This centre plate joins the four propeller guards, electronics and battery of a small quadcopter. Origin: plate centre, on the face carrying guards and boards; -y is the nose. Sizes in mm.

- Guard axes lie at x, y = ±26.5. Each guard has three screw points, 19.5 from its axis, at 0 and ±62° from the line to the origin. Each point has a spigot 2.4 across and 0.5 high, and takes a 1.2 screw. The 41.4 guard bores are air inlets.
- Boards: M2 holes on a 16 square, and on a 25.5 square turned 45°. The lower board, the flight controller, sits 1.5 above the plate. A link socket, 8 wide, and its plug, 9 wide, hang from it at y = -5.4 to -11.7 and reach 1.4 below the plate's upper face. Its boot button, at x = 4.2, y = 7, is pressed with a pin through the plate. Four wires to the video transmitter pass through near y = 13.5.
- A USB socket, 2.5 x 7.5, passes through at x = 8.8. Wires are soldered at x = -9, y = -3.9 to 3.9.
- A strap, 8 x 0.8, passes under the boards and round a pack lying between y = -7.1 and 9.9.
- Motor plugs, 5 x 3.2, pass through at both sides.
- The 95 g craft may fall 1 m onto one guard.
- 3,000 a year, at low cost.

Low cost and a fall onto one corner point to a strong sheet metal, cut without tooling: aluminium 7075-T6, 1.5 mm thick, routed, then tumbled so that its edges do not cut strap or wires. Carbon laminate would be lighter, but dearer.

The outline is a four-armed star. Its bays follow a radius of 21.2 mm about each guard axis, just outside the 20.7 mm inlet radius, so only small lobes under the screw points enter the airflow. Counterbores, 2.7 mm wide and 0.5 mm deep, locate the spigots and leave 1.0 mm under the screw heads.

A channel 0.7 mm deep sinks the strap until it stands only 0.1 mm proud under the lower board. The strap turns down through pointed windows at both ends of the channel. The nose window, 9.8 mm wide, also clears the link plug by 0.4 mm on each side, and the tail window passes the video transmitter's wires. A 2.2 mm hole leads to the boot button. The eye in each arm is 13.1 x 6.4 mm, so a motor plug passes through the side ones. Two smaller windows clear the USB socket and the solder points.

The part in CadQuery (millimetres):

```python
"""Plate. Four-armed star; its deck face lies on z = 0."""

import math
import cadquery as cq

WHEELBASE = 75
ROTOR = WHEELBASE / 2 / math.sqrt(2)
CORNERS = [(1, 1), (1, -1), (-1, 1), (-1, -1)]  # rotors 1 to 4: rear right, front right, rear left, front left, as the craft flies, with the deck face down
PLATE_T = 1.5
PLATE_REACH = 36
PLATE_BAY_R = 21.2
PLATE_CORNER_R = 1
EYE_FROM, EYE_TO, EYE_W, EYE_R = 20.5, 33.6, 6.4, 1.6
STACK_PITCH = 16  # 16 x 16 board pattern
WHOOP_PITCH = 25.5  # 25.5 x 25.5 board pattern, turned 45 degrees
M2_CLEAR = 2.2
DUCT_SCREW_CLEAR = 1.4
WINDOW_HALF, WINDOW_SHOULDER, WINDOW_TIP = 4.9, 13, 15.8  # pointed windows toward nose and tail
USB_WINDOW, WIRE_WINDOW = (4.2, 9), (4.8, 10)
STRAP_FRONT, STRAP_REAR = -3.6, 9.8  # the bridge between the pointed windows
STRAP_CHANNEL = (8.6, 0.7)  # sinks the strap under the flight controller
LUG_CIRCLE = 19.5
LUG_SPREAD = 62
LUG_R = 2.2
SPIGOT_H = 0.5
SPIGOT_SEAT_D = 2.7
LUG_ANGLES = (-LUG_SPREAD, 0, LUG_SPREAD)
USB_X = 8.8
BOOT_BUTTON = (4.2, 7)  # pressed with a pin through the plate
SIDE_PAD_X = -9


def polar(radius, angle):
    return radius * math.cos(math.radians(angle)), radius * math.sin(math.radians(angle))


def duct_place(sx, sy, radius, angle):
    """A point on a duct on the deck, its middle lug (angle 0) toward the centre."""
    x, y = polar(radius, math.degrees(math.atan2(-sy, -sx)) + angle)
    return sx * ROTOR + x, sy * ROTOR + y


LUGS = [duct_place(*corner, LUG_CIRCLE, a) for corner in CORNERS for a in LUG_ANGLES]
STACK_HOLES = [(sx * STACK_PITCH / 2, sy * STACK_PITCH / 2) for sx, sy in CORNERS]
WHOOP_HOLES = [polar(WHOOP_PITCH / math.sqrt(2), a) for a in range(0, 360, 90)]


def plate_outline():
    # each arm ends in an arc that runs tangent into the lobes under two lugs
    lug_x, lug_y = duct_place(1, 1, LUG_CIRCLE, LUG_SPREAD)
    short = PLATE_REACH - lug_x
    radius = (short**2 + lug_y**2 - LUG_R**2) / (2 * (short - LUG_R))
    stretch = radius / (radius - LUG_R)
    touch_x = PLATE_REACH - radius + (lug_x - PLATE_REACH + radius) * stretch
    touch_y = lug_y * stretch

    # half the angle that a lobe takes up on the edge of the bay
    lobe = math.degrees(math.acos((LUG_CIRCLE**2 + PLATE_BAY_R**2 - LUG_R**2) / (2 * LUG_CIRCLE * PLATE_BAY_R)))
    lobe_tip = LUG_CIRCLE - LUG_R
    quarter = [
        (PLATE_REACH, 0),
        (touch_x, touch_y),
        duct_place(1, 1, lobe_tip, LUG_SPREAD),
        duct_place(1, 1, PLATE_BAY_R, LUG_SPREAD - lobe),
        duct_place(1, 1, PLATE_BAY_R, LUG_SPREAD / 2),
        duct_place(1, 1, PLATE_BAY_R, lobe),
        duct_place(1, 1, lobe_tip, 0),
        duct_place(1, 1, PLATE_BAY_R, -lobe),
        duct_place(1, 1, PLATE_BAY_R, -LUG_SPREAD / 2),
        duct_place(1, 1, PLATE_BAY_R, lobe - LUG_SPREAD),
        duct_place(1, 1, lobe_tip, -LUG_SPREAD),
        (touch_y, touch_x),
    ]
    outline = cq.Workplane("XY").moveTo(touch_x, -touch_y)
    for angle in range(0, 360, 90):
        c, s = polar(1, angle)
        points = [(x * c - y * s, x * s + y * c) for x, y in quarter]
        for middle, end in zip(points[::2], points[1::2]):
            outline = outline.threePointArc(middle, end)
    return outline.close()


def on_bay(edge):
    center = edge.Center()
    return abs(math.hypot(abs(center.x) - ROTOR, abs(center.y) - ROTOR) - PLATE_BAY_R) < 0.01


def plate_windows():
    eye = (
        cq.Workplane("XY")
        .center((EYE_FROM + EYE_TO) / 2, 0)
        .rect(EYE_TO - EYE_FROM, EYE_W)
        .extrude(-PLATE_T)
        .edges("|Z and >X")
        .fillet(EYE_R)
        .edges("|Z and <X")
        .fillet(EYE_W / 2 - 0.2)
    )
    windows = cq.Workplane("XY")
    for side, root in ((-1, STRAP_FRONT), (1, STRAP_REAR)):
        corners = [(WINDOW_HALF, root), (WINDOW_HALF, side * WINDOW_SHOULDER), (0, side * WINDOW_TIP), (-WINDOW_HALF, side * WINDOW_SHOULDER), (-WINDOW_HALF, root)]
        windows = windows.polyline(corners).close()
    for x, size in ((USB_X, USB_WINDOW), (SIDE_PAD_X, WIRE_WINDOW)):
        windows = windows.moveTo(x, 0).rect(*size)
    windows = windows.extrude(-PLATE_T).edges("|Z").fillet(PLATE_CORNER_R)
    for angle in range(0, 360, 90):
        windows = windows.union(eye.rotate((0, 0, 0), (0, 0, 1), angle))
    return windows


channel = (
    cq.Workplane("XY")
    .center(0, (STRAP_FRONT + STRAP_REAR) / 2)
    .rect(STRAP_CHANNEL[0], STRAP_REAR - STRAP_FRONT + 2 * PLATE_CORNER_R)
    .extrude(-STRAP_CHANNEL[1])
)

plate = (
    plate_outline()
    .extrude(-PLATE_T)
    .edges("|Z")
    .filter(on_bay)
    .fillet(PLATE_CORNER_R)
    .cut(plate_windows())
    .cut(channel)
)
plate = (
    cq.Workplane("XY")
    .add(plate)
    .pushPoints([*STACK_HOLES, *WHOOP_HOLES, BOOT_BUTTON])
    .hole(M2_CLEAR)
    .pushPoints(LUGS)
    .cboreHole(DUCT_SCREW_CLEAR, SPIGOT_SEAT_D, SPIGOT_H)
)

result = plate
```
